A window cleaning robot shows its state with three lamps and listens to an infrared remote, all on a board under a dark window. This part brings the lamps' light up to the surface and lets the remote's signal in. Datum: the window's underside, at the middle of the opening below it.

- The window is 1.5 mm thick. It has three holes of 3.2 mm at x = -2, 6.5 and 15, and a rectangular one of 10.7 x 7.7 mm centred at x = -11.5, all at y = 0.
- The lamps lie under the round holes and the receiver under the rectangular one.
- The board's top is 8.9 mm below the datum. Keep 1.5 mm above it free for the lamps.
- The opening in the shell under the window is 37.4 x 10 mm.
- The outside gets rain and spray, so the holes must end up filled.

Four separate plugs would mean four small pieces to place by hand, so one plate of 36 x 9.6 x 1.4 mm carries everything. It is moulded in polycarbonate, which is clear and tough.

On top stand three discs of 3 mm and a block of 10.5 x 7.5 mm. They fill the window's holes with 0.1 mm of play all round and rise 1.5 mm, flush with its face. The plate behind them gives a broad face to glue against the window.

Below the plate, a round pipe leads down to each lamp and ends 7.3 mm under the datum, 1.6 mm above the board. The pipes taper by 1 degree a side so that they leave the mould. The receiver needs no pipe, since the remote's light passes straight through block and plate.

The plate leaves 0.7 mm free at each end of the shell's opening. The gate sits on one end, and its stub has room there.

The part in CadQuery (millimetres):

```python
"""Light guide. Leads the three lamps' light out, and the remote's light in."""

import cadquery as cq

DRAFT = 0.6
TOP_Z = 84
WINDOW_T = 1.5
LAMP_D, LAMP_Y, LAMP_X, LAMP_PITCH = 3, 54, 6.5, 8.5
LAMPS = [(LAMP_X + k * LAMP_PITCH, LAMP_Y) for k in (-1, 0, 1)]
RECEIVER_X, RECEIVER_L, RECEIVER_W = -11.5, 10.5, 7.5
GUIDE_L, GUIDE_W = 36, 9.6
PCB_T, TOP_BOARD_Z = 1.6, 72


def tile(length, width, r):
    return cq.Sketch().rect(length, width).vertices().fillet(r)


def lamp_discs(z0, z1, lean=DRAFT):
    """The lamps' discs, drawn from z0 up or down to z1; they narrow on the way by the draft."""
    return (
        cq.Workplane("XY", origin=(0, 0, z0))
        .pushPoints([(x, 0) for x, _ in LAMPS])
        .circle(LAMP_D / 2)
        .extrude(z1 - z0, taper=lean)
    )


pipe_end = TOP_BOARD_Z + PCB_T + 1.6 - (TOP_Z - WINDOW_T)

plate = cq.Workplane("XY").placeSketch(tile(GUIDE_L, GUIDE_W, 1)).extrude(-1.4, taper=DRAFT)
receiver = (
    cq.Workplane("XY", origin=(RECEIVER_X, 0, 0))
    .placeSketch(tile(RECEIVER_L, RECEIVER_W, 0.5))
    .extrude(WINDOW_T, taper=DRAFT)
)

guide = (
    plate
    .union(receiver)
    .union(lamp_discs(0, WINDOW_T))
    .union(lamp_discs(-1.4, pipe_end, 1))
)

result = guide
```
